A small stepper motor with a lead screw on its shaft has to stand on top of an upright, off to one side of it. Datum: the screw's axis, level with the upright's top face. That face runs from x −12 to 28 and y 37 to 47, with M4 threads at x −6 and 12.5, y 42.

The motor is a NEMA 11: 28 square, a 22 mm pilot 2 high, and M2.5 threads on a 23 square, facing down. The screw hangs below and can push or pull 50 N. An 8 mm rubber pad, which ends the carriage's stroke, is to be stuck to your underside at x 0, y 23.5. Dry, indoors, 120 a year.

The motor's axis is 37 mm from the upright's edge, so this is a short cantilever. A flat 5 mm plate of 6061-T6 is enough: at that edge it is 44 mm wide, and 50 × 37 / (44 × 5² / 6) = 10 MPa.

Around the motor the plate is 32 mm square, 2 mm more than the motor on each free side. It then widens on one side to cover the top of the upright, which gives the two M4 screws a broad seat. The solid area between the motor's hole and the upright takes the rubber pad.

The pilot hole is 22.4 mm and the motor's screw holes are 2.9 mm, so the motor can shift slightly to line its screw up with the nut before it is tightened. With no bends and no fits, the outline is laser cut and the screw holes are drilled in a jig. Tumbling breaks the edges before black anodising.

The model, in FreeCAD:

```python
"""Motor mount. Its origin is on its underside, on the lead screw."""

import FreeCAD as App
import Part
from FreeCAD import Vector

RAIL_Y = 37
UPRIGHT_X1 = 28
UPRIGHT_T = 10
MOUNT_SCREWS_X = (-6, 12.5)
UPRIGHT_Y = RAIL_Y + UPRIGHT_T / 2
MOUNT_T = 5
STEPPER_W = 28
STEPPER_HOLES = 23
STEPPER_PILOT = 22
CLEAR = {2.5: 2.9, 3: 3.4, 4: 4.5, 5: 5.5, 6: 6.6}
SIDES = (-1, 1)


def grid_of(across, along):
    return [(s * across / 2, t * along / 2) for s in SIDES for t in SIDES]


half, back = STEPPER_W / 2 + 2, RAIL_Y + UPRIGHT_T
points = [(-half, -half), (half, -half), (half, half), (UPRIGHT_X1, RAIL_Y - 6), (UPRIGHT_X1, back), (-half, back)]
outline = Part.makePolygon([Vector(x, y, 0) for x, y in points + points[:1]])
mount = Part.Face(outline).extrude(Vector(0, 0, MOUNT_T))

# Upright edges are the only ones centred at mid-thickness
corners = [e for e in mount.Edges if abs(e.CenterOfMass.z - MOUNT_T / 2) < 0.01]
mount = mount.makeFillet(3, corners)

holes = [Part.makeCylinder(STEPPER_PILOT / 2 + 0.2, MOUNT_T + 2, Vector(0, 0, -1))]
for x, y in grid_of(STEPPER_HOLES, STEPPER_HOLES):
    holes.append(Part.makeCylinder(CLEAR[2.5] / 2, MOUNT_T + 2, Vector(x, y, -1)))
for x in MOUNT_SCREWS_X:
    holes.append(Part.makeCylinder(CLEAR[4] / 2, MOUNT_T + 2, Vector(x, UPRIGHT_Y, -1)))

result = mount.cut(holes)
Part.show(result)
```
